- Front face of a warehouse vehicle; it holds lights, a stop button, a network socket and a service flap. 1,000 a year, painted.
- Datum: vehicle's middle, x forward, z from the ground, mm.
- Body: bow R485 about x = −34 at z = 65, leaning back 2 degrees. Bumper below: R504.
- Cover's opening: 551.6 wide at z = 60, 538.8 at its top, z = 150.4. Skirt below ends at z = 65.
- Button and socket: 22.5 holes at x = 389, y = ±220, z = 134, facing 27.5 degrees outward; heads up to 31 wide, 16 high. A steel fork 3 behind their seat takes the push.
- Light lenses: 99.6 × 22.6, centred at y = ±216, z = 93.5.
- Flap: 94 × 24.5, on 3 mm axles at x = 442, z = 96; its foot is at z = 73.
- Service socket: screws at x = 436, y = ±61, z = 85.
- Posts: front faces x = 412, y = ±127, screws at z = 85 and 128.

Lights, controls and a hinge in one bowed face call for an injection moulding. ABS takes paint well. The 3 mm wall alone is too weak for the ends, which reach 145 mm past the posts: a 20 N pull on the network plug, 100 mm out from the post, would bend 3 × 85 mm of ABS (2300 MPa) forward by about 15 mm. So each end has a tongue 2 mm thick, from z = 115 to 145, that reaches at least 8 mm behind the cover's wall. There, 165 mm out from the post, the cover takes 9 N of the pull, and the plug gives by about 2 mm. The cover turns a corner at this place, so the tongue is flat, at 42 degrees, and stands 0.3 to 0.8 mm behind it; the cover goes on after the panel, from above. The tongue's root is only about 2 mm wide, to keep the sink in the painted face small. The panel is drawn forward, so its upper and lower edges have 1 degree of draft and its recesses lean outward. The side edges, the flap's opening and its cradles have 1 degree too, which takes less than 0.1 mm over their 4 mm.

The button and the socket need flat seats on a bowed face. Each sits in a recess that runs out through the top edge, with a 2.5 mm back. That leaves 0.5 mm to the steel fork, so a hard push bends the panel no further. The heads reach R493, still behind the bumper's line. Their holes face 27.5 degrees off the draw, so they are drilled afterwards.

The flap lies in a niche with a finger scoop below, and its axles drop into open cradles from behind. Hollow bosses take tapping screws for posts and service socket, so no screw shows in front. The edge, with its draft, leaves a seam to the cover of almost 0.5 mm at the sides and almost 0.6 mm at the top.

The part in CadQuery (millimetres):

```python
"""Nose panel."""

import cadquery as cq
from math import asin, cos, degrees, radians, sin, tan

NOSE_R, NOSE_CENTRE = 485, -34  # each end is bowed about a point behind the middle
SEAM_Z = 65
TOP_Z = 221
WALL, DRAFT = 3, 2
BEVEL_Z = 150
WELL_X = 406
WELL_Y = 127
PANEL_HALF = 275
PANEL_TOP_HALF = 269
PANEL_BACK = 340
PANEL_EDGE = 362  # back of the side edges, where their draft begins
END_Z, END_Y, END_ANGLE, END_R, END_T = (115, 145), 278, 42, 475, 2  # tongues behind the cover's wall
RECESS_WALL = 2.5
RECESS_Y, RECESS_Z, RECESS_R = (181, 240), 116, 477
BUTTON_Y, BUTTON_Z, BUTTON_HOLE = 220, 134, 22.5  # IEC 60947-5-1 mounting hole
LENS_Y = (166, 266)
LENS_Z = (82, 105)
NICHE_HALF, NICHE_TOP, NICHE_X, NICHE_BACK = 51, 100, 444.5, 440.3
FLAP_HALF = 47
FLAP_LENGTH = 23
FLAP_PIVOT = (442, 96)
FLAP_AXLE = 3
SCOOP_HALF = 14
SCOOP_X = 441.8
PORT_SCREW_Y = 61
PORT_Z = 85
PORT_BOSS = 4
COVER_POST_SIDE, PANEL_BOSS_Z = 12, (85, 128)
BUTTON_ANGLE = degrees(asin(BUTTON_Y / RECESS_R))


def polar(r, angle, about=(0, 0)):
    return about[0] + r * cos(radians(angle)), about[1] + r * sin(radians(angle))


def radial(angle, r, z, draft=0):
    """A plane that looks out of the bowed end, with its y up; with draft, it looks up by as many degrees."""
    return cq.Plane((*polar(r, angle, (NOSE_CENTRE, 0)), z), (*polar(1, angle + 90), 0), (*polar(1, angle), tan(radians(draft))))


def beyond(plane):
    """A block that fills all in front of a plane."""
    return cq.Workplane(plane).box(1000, 1000, 1000, centered=(True, True, False))


def both(half):
    return -half, half


def pane(us, vs, r):
    """A rectangle with round corners."""
    return (
        cq.Sketch()
        .push([((us[0] + us[1]) / 2, (vs[0] + vs[1]) / 2)])
        .rect(us[1] - us[0], vs[1] - vs[0])
        .reset()
        .vertices()
        .fillet(r)
        .reset()
    )


def lean(z):
    """How far the drafted sides stand in at height z."""
    return (z - SEAM_Z) * tan(radians(DRAFT))


def loft_along_x(xs, back, front):
    """A ruled loft between two sketches that stand across x."""
    return (
        cq.Workplane("YZ", origin=(xs[0], 0, 0))
        .placeSketch(back, front.moved(cq.Location(cq.Vector(0, 0, xs[1] - xs[0]))))
        .loft(ruled=True)
    )


def panel_outline(gap, wider=0):
    low, high = PANEL_HALF + gap + wider + 0.4, PANEL_TOP_HALF + gap + wider
    bottom, top = SEAM_Z - 5, BEVEL_Z + gap
    return (
        cq.Sketch()
        .polygon([(low, bottom), (high, top), (-high, top), (-low, bottom), (low, bottom)])
        .vertices(">Y")
        .fillet(6)
        .reset()
    )


def panel_sides(gap):
    """All within the panel's outline, whose sides have 1 degree of draft."""
    xs = (PANEL_BACK, PANEL_BACK + 130)
    return loft_along_x(xs, *[panel_outline(gap, (PANEL_EDGE - x) * tan(radians(1))) for x in xs])


def nose_cone(inset):
    """The bowed and drafted nose, inset behind its face."""
    cone = cq.Solid.makeCone(NOSE_R - inset - lean(0), NOSE_R - inset - lean(TOP_Z), TOP_Z)
    return cq.Workplane(obj=cone).rotate((0, 0, 0), (0, 0, 1), 180).translate((NOSE_CENTRE, 0, 0))


def prong(ys, zs, r, xs, flare):
    """A block along x with round corners, whose sides lean out by flare degrees toward +x."""
    grow = (xs[1] - xs[0]) * tan(radians(flare))
    return loft_along_x(
        xs,
        pane(ys, zs, r),
        pane((ys[0] - grow, ys[1] + grow), (zs[0] - grow, zs[1] + grow), max(r + grow, 0.5)),
    )


def cones(x, places, r1, r2, length):
    """Cones that point along +x from the places (y, z)."""
    cone = cq.Solid.makeCone(r1, r2, length)
    return (
        cq.Workplane("YZ", origin=(x, 0, 0))
        .pushPoints(places)
        .eachpoint(lambda loc: cone.moved(loc), useLocalCoordinates=True)
    )


def button_recess(side, wall):
    """The flat-bottomed recess of the socket or the stop button; with wall, its back."""
    ys = sorted((side * (RECESS_Y[0] - wall), side * (RECESS_Y[1] + wall)))
    return prong(ys, (RECESS_Z - wall, TOP_Z), 6 + wall, (372, 420), 2).intersect(
        beyond(radial(side * BUTTON_ANGLE, RECESS_R - wall, 0))
    )


def nose_recesses():
    """What is sunk into the panel's face and runs out through its edges: both button recesses, the flap's niche and its finger scoop."""
    return [
        button_recess(-1, 0),
        button_recess(1, 0),
        prong(both(NICHE_HALF), (0, NICHE_TOP), 2, (NICHE_X, NICHE_X + 8), 35),
        prong(both(SCOOP_HALF), (0, FLAP_PIVOT[1] - FLAP_LENGTH + 2), 2, (SCOOP_X, NICHE_X + 0.5), 45),
    ]


def niche_back():
    """The thick wall behind the flap's niche."""
    return prong(both(NICHE_HALF + 3), (0, NICHE_TOP + 3), 3, (NICHE_BACK, NICHE_BACK + 9), 20)


def end_tongue(side, wall):
    """The flat tongue that holds an end behind the cover's wall; with wall, it reaches into the panel's own."""
    middle = sum(END_Z) / 2
    return (
        prong(sorted((side * (PANEL_TOP_HALF - 9), side * END_Y)), END_Z, 1, (350, 372), 1)
        .intersect(beyond(radial(side * END_ANGLE, END_R - END_T, middle, DRAFT)))
        .cut(beyond(radial(side * END_ANGLE, END_R + wall, middle, DRAFT)))
        .cut(panel_sides(-END_T))  # leaves a narrow root
    )


# The nose panel as a solid that reaches back to its parting
inner, outer, rise = NOSE_R - 152, NOSE_R + 8, tan(radians(1))  # draft on the upper and the lower edge
wedge = [(inner, SEAM_Z - 140 * rise), (outer, SEAM_Z + 20 * rise), (outer, BEVEL_Z - 20 * rise), (inner, BEVEL_Z + 140 * rise)]
edges = (
    cq.Workplane(cq.Plane((NOSE_CENTRE, 0, 0), (0, -1, 0), (-1, 0, 0)))
    .polyline(wedge)
    .close()
    .revolve(180, (0, 0, 0), (0, 1, 0))
)
outside = nose_cone(0).intersect(panel_sides(0)).intersect(edges)
for recess in nose_recesses():
    outside = outside.cut(recess)
for side in (-1, 1):
    outside = outside.union(end_tongue(side, 0))

# All that is hollowed out of it
hollow = nose_cone(WALL)
for side in (-1, 1):
    hollow = hollow.cut(button_recess(side, RECESS_WALL)).cut(end_tongue(side, WALL))

posts = [(y, z) for y in both(WELL_Y) for z in PANEL_BOSS_Z]  # bosses for the cover posts
hollow = hollow.cut(cones(WELL_X + COVER_POST_SIDE / 2, posts, 3.5, 3.9, 22))
hollow = hollow.union(cones(WELL_X + COVER_POST_SIDE / 2, posts, 1.45, 1.25, 17))

hollow = hollow.cut(niche_back())
port_screws = [(y, PORT_Z) for y in both(PORT_SCREW_Y)]
hollow = hollow.cut(cones(NICHE_BACK - PORT_BOSS, port_screws, 3, 3.2, 10))
hollow = hollow.union(cones(NICHE_BACK - PORT_BOSS, port_screws, 1.2, 1.1, 8.5))

for side in (-1, 1):
    hollow = hollow.union(prong(sorted(side * y for y in LENS_Y), LENS_Z, 2.5, (360, 425), -0.5))

back, (x, z), r = NICHE_BACK - 1, FLAP_PIVOT, FLAP_AXLE / 2  # the flap's opening and cradles narrow toward the front, for draft
hollow = hollow.union(prong(both(FLAP_HALF + 0.6), (z - FLAP_LENGTH - 0.6, z + r + 2.1), 0.5, (back, NICHE_X + 1), -1))

tip = x + r + 0.15
slot = (
    cq.Sketch()
    .polygon([
        (back, z - r - 0.25),
        (tip, z - r - 0.15),
        (tip, z + r + 0.15),
        (back, z + r + 0.25),
        (back, z - r - 0.25),
    ])
    .vertices(">X")
    .fillet(r)
    .reset()
)
cradle = (  # the flap's axles drop in from behind
    cq.Workplane("XZ")
    .placeSketch(slot)
    .extrude(FLAP_HALF + 4, both=True)
    .intersect(prong(both(FLAP_HALF + 3.4), (z - 5, z + 5), 1, (back, NICHE_X), -1))
)
hollow = hollow.union(cradle)

part = outside.cut(hollow)
for side in (1, -1):
    part = part.cut(
        cq.Workplane(radial(side * BUTTON_ANGLE, RECESS_R, BUTTON_Z)).circle(BUTTON_HOLE / 2).extrude(-2 * WALL)
    )

result = part
```
